At each corner of a welded machine cabinet an upright joins the bottom frame to the top frame. Measured from its lower end, two bottom tubes, 38.1 mm square, meet it at right angles between 0 and 38.1 mm. Two top tubes, 38.1 mm wide and 44.45 mm high, meet it with their upper faces at 677 mm, where a steel deck lies on it. All four tubes are mild steel and are welded on. The machine and its work weigh up to 420 kg, and on an uneven floor two opposite corners can carry all of it, so one upright takes at most 2.06 kN. It stands indoors. A castor plate lies under most of its lower end, but the outer rim can still be touched. 120 are needed a year.

The upright carries little and mainly has to give its neighbours good faces to weld to. I take the same 38.1 mm square tube as the bottom frame, so that the outer faces come flush without packing. With a 2 mm wall the section is about 285 mm², and 2.06 kN presses it with 7.2 MPa. The wall is set by welding and handling, not by strength.

S235 welds to the other tubes without special care. The piece is sawn square to 677 mm, so the deck rests on its end and the top tubes at one level. It needs no holes. The saw leaves sharp rims, and the lower one can be touched past the castor plate, so the outer edges of both ends get a 0.3 mm chamfer. Powder coating follows with the whole weldment.

CAD program (CadQuery, mm):

```python
"""Corner upright, lying along x with its middle at the origin; its lower end is at x = -338.48, and +x is up."""

import cadquery as cq

PLATE_3 = 3.04
EDGE_BREAK = 0.3  # on the cut edges of large pieces that a hand meets
DECK = 800
UNDERSIDE = 120
TUBE = 38.1
TUBE_WALL = 2
TUBE_R = 2.5
FRAME_TOP = DECK - PLATE_3

length = FRAME_TOP - UNDERSIDE
bore = (
    cq.Workplane("XY")
    .box(length, TUBE - 2 * TUBE_WALL, TUBE - 2 * TUBE_WALL)
    .edges("|X")
    .fillet(TUBE_R - TUBE_WALL)
)

result = (
    cq.Workplane("XY")
    .box(length, TUBE, TUBE)
    .edges("|X")
    .fillet(TUBE_R)
    .faces("<X or >X")
    .edges()
    .chamfer(EDGE_BREAK)
    .cut(bore)
)
```
